- Job: keep dust and splashes (IP54) out of a clamped seam on a robot arm, and cover the clamp.
- Seat: the clamp's outside, 112.4 mm across and 11.4 mm wide.
- Sides: two flat shoulders, 13.0 mm apart and centred on the clamp. Both are 115 mm across, and the ring should end flush with them.
- Motion: at three of the arm's five such seams one shoulder is an acetal ring, 108 to 115 mm across, that turns at up to 180°/s. The seal goes with the clamp.
- Oil and grease may reach it.
- Service: it must come off its seat by hand, so that the clamp's screws can be reached.
- 30,000 a year.

The ring has to hold itself on the clamp and seal sideways, so it is one closed ring of moulded NBR, which stands grease and stretches by hand.

Its free bore is 110.9 mm on a 112.4 mm seat. That 1.4% of stretch grips the clamp without glue. Once on, its outside should be flush at 115 mm, so its free outside is smaller too, at 113.5 mm. Its wall is (113.5 − 110.9) / 2 = 1.3 mm, and the stretch thins it by only 0.01 mm, so the outside grows to 112.4 + 2 × 1.29 = 115.0 mm. A ring moulded at 115 mm would have a wall of 2.05 mm and grow to 116.5 mm. It would then stand 0.7 mm proud, and its lips would lie almost wholly beyond the shoulders and not seal.

The width is 13.6 mm for a gap of 13.0 mm, so each edge is squeezed by 0.3 mm. A full-thickness edge would press hard and drag on the turning shoulder. I bevel the bore's corners by 0.5 mm, which leaves a lip of 0.8 mm at the outside. The lip gives way easily and runs on the outermost 0.8 mm of the acetal ring. At 180°/s it slides at only 3.14 × 0.0575 = 0.18 m/s.

Both edges are alike, so the ring can't go on the wrong way round, and one mould serves all five seams.

CAD program (build123d, mm):

```python
"""Large flat ring."""

from math import hypot
from types import SimpleNamespace
from typing import NamedTuple
from build123d import *

SEAM = 6.5
RING_WALL, RING_GRIP = 1.3, 0.75  # the wall, and how much smaller in radius a flat ring is before it is stretched onto its seat
RING_LIP, RING_SQUEEZE = 0.8, 0.3  # each edge is a lip that presses on a shoulder or a wear ring
WIDE = SimpleNamespace(name="Large", ring_r=57.5, ridge=46, tube_r=43, collar=5.5, flare=20)


class Round(NamedTuple):
    """A rounded corner of a turned profile."""
    r: float
    z: float
    radius: float


def broken(corners):
    """The profile with each (r, z, chamfer) corner cut off."""
    points = []
    for k, corner in enumerate(corners):
        if len(corner) == 2 or isinstance(corner, Round):
            points.append(corner)
            continue
        r, z, size = corner
        for other in (corners[k - 1], corners[(k + 1) % len(corners)]):
            share = size / hypot(other[0] - r, other[1] - z)
            points.append((r + (other[0] - r) * share, z + (other[1] - z) * share))
    return points


def section(corners, plane=Plane.XZ):
    points = broken(corners)
    with BuildSketch(plane) as sketch:
        Polygon(*[p[:2] for p in points], align=None)
        for p in points:
            if isinstance(p, Round):
                fillet(sketch.vertices().sort_by_distance((p.r, p.z, 0))[0], p.radius)
    return sketch.sketch


def flat_ring_profile(r, gap):
    """The unstretched ring, which comes flush at r on its seat."""
    outside, half = r - RING_GRIP, gap / 2 + RING_SQUEEZE
    bore, bevel = outside - RING_WALL, RING_WALL - RING_LIP
    return [(bore, -half, bevel), (outside, -half), (outside, half), (bore, half, bevel)]


CLAMP_RING = 2 * SEAM
r = WIDE.ring_r
gap = CLAMP_RING
corners = flat_ring_profile(r, gap)

with BuildPart() as part:
    revolve(section(corners), Axis.Z)

result = part.part
```
